This part is the rim, the outer half of the motor housing and the outer bearing's seat of a scooter wheel. We need 40,000 a year.

Datum: the wheel's axis at the tyre's mid-plane, z outward.
- Tubeless tyre on a 165.1 mm seat, beads between z −25 and 25; you provide the outer flange, 178 mm across.
- Motor cover closes the inboard end at z −25, centred in a 148 mm bore, six M4 on radius 78.
- Magnet ring, 148.09 mm across its knurled outside, z −22 to 3, is pressed in and turns with the part. Fixed windings reach z 8.5.
- Bearing 17 × 40 × 12, z 12 to 24. A press anvil must reach its inner ring from outside.
- Trim cover, 153 mm across, lands at z 24, six M4 on radius 68.
- M6 tyre valve, seated at radius 75, z 19, pointing to the axis and 20° outward.

Kerbs put 1.7 kN on the wheel; the motor peaks at 24 N m. Outdoors, wet.

Six neighbours meet here, so one piece should hold all their seats. At 40,000 a year that is a die casting in A380, with only the fits turned and the threads tapped.

A 3 mm disc at z 10.5 to 13.5 joins rim and bearing seat, 2 mm clear of the windings. Six spokes stiffen it and carry the trim cover's bosses.

The magnet ring doesn't touch the whole drum. It sits on twelve lands, bored to 148 mm, so little metal is cut and the drum stays thin. Six lands are 8 mm wide, because the motor cover's M4 threads go into them. The same bore centres the cover, which keeps both bearings in line.

The bearing is pressed into a 39.98 mm bore against a lip. A 26 mm opening through the lip lets the anvil back the inner ring, so that no pressing force passes through the balls. A slanted boss gives the valve a square seat.

The model, in CadQuery:

```python
"""Hub."""

import math
import cadquery as cq

STOCK = 0.5  # left on die castings where they are machined
RIM_R, RIM_FLANGE_R, RIM_HALF, RIM_FACE = 82.55, 89, 25, 28  # the seat is the standard 6.5 inch rim
DISH = (10.5, 13.5)
WHEEL_BEARING = (17, 40, 12)  # 6203
OUTER_BEARING_Z = 12
ANVIL_WAY = 26  # through the hub's end: the press backs the outer bearing's inner ring there, and then the axle
STACK = (-22, 3)
IRON_R = (70, 74)
MOTOR_SCREW_R, COVER_SCREW_R, COVER_SEAT = 78, 68, 26
COVER_EDGE = (76.5, 27.5)
VALVE_SEAT, VALVE_TILT = (75, 19), 20  # radius, z; it leans out so that a pump fits
RING_PRESS = 0.02  # bearing seats in light alloy are N7


def turned(*outline):
    """A body about z from an outline of points (radius, z)."""
    return cq.Workplane("XZ").polyline(list(outline)).close().revolve(360, (0, 0, 0), (0, 1, 0))


def peg(d0, d1, z0, z1):
    """A pin, boss or cored hole with draft."""
    return turned((0, z0), (d0 / 2, z0), (d1 / 2, z1), (0, z1))


def pad(w, l, z0, z1, lean):
    """A rib or pocket, w by l at z0, whose sides lean in by so many degrees toward z1."""
    less = abs(z1 - z0) * math.tan(math.radians(lean))
    return (
        cq.Workplane("XY", origin=(0, 0, z0))
        .rect(w, l)
        .workplane(offset=z1 - z0)
        .rect(w - 2 * less, l - 2 * less)
        .loft(ruled=True)
    )


PITCH = {3: 0.5, 4: 0.7, 5: 0.8, 6: 1, 8: 1.25, 10: 1.5}
TAP_DRILL = {3: 2.5, 4: 3.3, 5: 4.2, 6: 5, 8: 6.8, 10: 8.5}


def tapped(d, depth):
    """A blind tapped hole that goes down from z = 0, drilled three pitches deeper."""
    r, end = TAP_DRILL[d] / 2, depth + 3 * PITCH[d]
    return turned((0, 0.5), (d / 2, 0.5), (d / 2, -depth), (r, -depth), (r, -end), (0, -end - 0.6 * r))


def six(body, radius, start=30):
    """Six of a body, evenly spaced about z."""
    return (
        cq.Workplane("XY")
        .polarArray(radius, start, 360, 6)
        .eachpoint(lambda loc: body.val().moved(loc))
    )


VALVE_AT = cq.Plane(cq.Location((VALVE_SEAT[0], 0, VALVE_SEAT[1]), (0, 1, 0), VALVE_TILT - 90))


def hub_casting():
    floor, seat = OUTER_BEARING_Z + WHEEL_BEARING[2], WHEEL_BEARING[1] / 2
    inner, end, way = COVER_EDGE[0] + 0.6, -RIM_HALF - STOCK, ANVIL_WAY / 2
    hub = turned(
        (way + 0.1, floor + 1.2), (16.6, floor + 1.2), (17, floor - STOCK), (seat - 1, floor - STOCK),
        (seat - 0.4, DISH[0]), (78, DISH[0]), (79, DISH[0] - 1), (79.9, end),
        (RIM_R - 0.3, end), (RIM_R + 0.3, RIM_HALF), (RIM_FLANGE_R, RIM_HALF),
        (RIM_FLANGE_R - 0.2, RIM_FACE - 0.8), (RIM_FLANGE_R - 1, RIM_FACE),
        (inner + 1.3, RIM_FACE), (inner + 0.6, RIM_FACE - 0.7),
        (inner - 0.1, DISH[1] + 1), (inner - 1.1, DISH[1]), (25.5, DISH[1]), (24.2, DISH[1] + 1.3),
        (23.8, RIM_FACE - 1), (22.8, RIM_FACE), (way, RIM_FACE),
    )
    # lands that carry the back iron; the wide ones take the motor cover's screws
    r0, r1 = IRON_R[1] - STOCK, IRON_R[1] - 1
    for start, width in ((30, 8.2), (0, 3)):
        land = (
            cq.Workplane("XY", origin=((81 + r0) / 2, 0, end))
            .rect(81 - r0, width)
            .workplane(offset=DISH[0] + 1 - end)
            .center((r1 - r0) / 2, 0)
            .rect(81 - r1, width + 0.9)
            .loft(ruled=True)
        )
        hub = hub.union(six(land, 0, start))
    # bosses for the wheel cover, each on a spoke
    hub = (
        hub.union(six(peg(9.4, 8.6, DISH[1] - 1, COVER_SEAT - 2), COVER_SCREW_R))
        .union(six(pad(57, 3.4, DISH[1] - 1, 21, 2), COVER_SCREW_R - 16.5))
        .cut(six(peg(2.5, 2.9, DISH[1] + 1, COVER_SEAT - 2), COVER_SCREW_R))
        .cut(six(peg(2.9, 2.6, end, end + 8), MOTOR_SCREW_R))
    )
    # the valve's boss
    boss = (
        pad(12, 9.6, DISH[1] - 1, COVER_SEAT - 2.8, 2)
        .translate((inner - 4, 0, 0))
        .intersect(cq.Workplane(VALVE_AT).rect(40, 40).extrude(-20))
    )
    return hub.union(boss)


seat, floor, r = (WHEEL_BEARING[1] - RING_PRESS) / 2, OUTER_BEARING_Z + WHEEL_BEARING[2], IRON_R[1]
motor_screw = tapped(4, 11).rotate((0, 0, 0), (1, 0, 0), 180).translate((0, 0, -RIM_HALF))
cover_screw = tapped(4, 8).translate((0, 0, COVER_SEAT - 2))
hub = (
    hub_casting()
    .cut(turned((0, -30), (90, -30), (90, -RIM_HALF), (r + 0.5, -RIM_HALF), (r, 0.5 - RIM_HALF), (r, STACK[1]), (0, STACK[1])))
    .cut(turned((0, 9), (seat + 0.5, 9), (seat + 0.5, DISH[0]), (seat, DISH[0] + 0.5), (seat, floor), (0, floor)))
    .cut(six(motor_screw, MOTOR_SCREW_R))
    .cut(six(cover_screw, COVER_SCREW_R))
    .cut(cq.Workplane(VALVE_AT).workplane(offset=-13).circle(6 / 2).extrude(14))
)

result = hub
```
